A tool rack's lowest bar is a 2 mm steel channel, 682 mm long, 57 mm deep and 56 mm high inside, open at the rear and both ends. This part closes those three sides, so that the bar can bear 38 Nm of twist from an upright near each end. The channel's front bends have a 3 mm inside radius, and the rear corners of its top and floor are rounded to 3.2 mm. Its top has tool openings centred 127 and 257 mm each side of the middle. Sprayed coating must still reach the inside after welding. 2,000 a year, for outdoor use.

A closed box carries twist as shear flow round its walls, so the plate can be thin. With about 3,200 mm² enclosed, 38 Nm gives 38,000 / (2 x 3,200 x 1.2) = 5 MPa in 1.2 mm sheet where the wall is whole.

One piece of S355 is laser-cut, and both ends are folded forward to cap the channel. That saves two loose end caps and their seams at the rear corners. The folds match the channel's 3.2 mm corners, and the front corners of the ends follow its inside bends. At 55.6 mm high, the plate has a 0.2 mm weld gap at top and floor.

Four notches in the upper edge, 16 mm deep, let powder in behind the outer openings. They interrupt the box there, so they stop well above mid-height and have 8 mm corner radii.

CAD program (FreeCAD, mm):

```python
"""Back plate. Makes the base a closed box, which bears the twist of the uprights; its ends fold forward and cap the channel."""

import FreeCAD as App
import Part
from FreeCAD import Vector

SHEET = 2  # base and uprights, which carry the fore-and-aft moment of the tools
THIN_SHEET = 1.2  # shelves and back plate
BEND_R, THIN_BEND_R = 3, 2
SEAM = 0.2  # the gap that a corner weld closes; no bead is drawn
WIDTH = 682
BAR_DEPTH = 57
BASE_H = 60
NOTCHES = ((130, 120), (276, 72))  # middle and length, in the back plate: light and powder pass behind the outer openings
NOTCH_DEPTH, NOTCH_R = 16, 8
BACK_H = BASE_H - 2 * SHEET - 2 * SEAM

X, Y, Z = Vector(1, 0, 0), Vector(0, 1, 0), Vector(0, 0, 1)


def edges_along(shape, direction, y=None):
    """Straight edges parallel to direction, only those at depth y if it is given."""
    found = []
    for edge in shape.Edges:
        a, b = [edge.valueAt(p) for p in edge.ParameterRange]
        if not isinstance(edge.Curve, Part.Line) or (b - a).cross(direction).Length > 1e-6:
            continue
        if y is None or max(abs(a.y - y), abs(b.y - y)) < 1e-6:
            found.append(edge)
    return found


def bent_block(width, depth, radius):
    """Block as high as the back plate, with its two upright rear edges rounded."""
    block = Part.makeBox(width, depth, BACK_H, Vector(-width / 2, 0, -BACK_H))
    return block.makeFillet(radius, edges_along(block, Z, depth))


# the ends lie flush in the channel, without the rounding of their dressed welds
depth = BAR_DEPTH - SHEET
outside = bent_block(WIDTH, depth, THIN_BEND_R + THIN_SHEET)
inside = bent_block(WIDTH - 2 * THIN_SHEET, depth - THIN_SHEET, THIN_BEND_R)
back = outside.cut(inside)
back = back.makeFillet(BEND_R, edges_along(back, X, 0))  # follows the channel's bends

notches = []
for middle, length in NOTCHES:
    for x in (-middle, middle):
        notch = Part.makeBox(length, BAR_DEPTH, 2 * NOTCH_DEPTH, Vector(x - length / 2, 0, -NOTCH_DEPTH))
        notches.append(notch.makeFillet(NOTCH_R, edges_along(notch, Y)))
back = back.cut(notches)

result = back
Part.show(result)
```
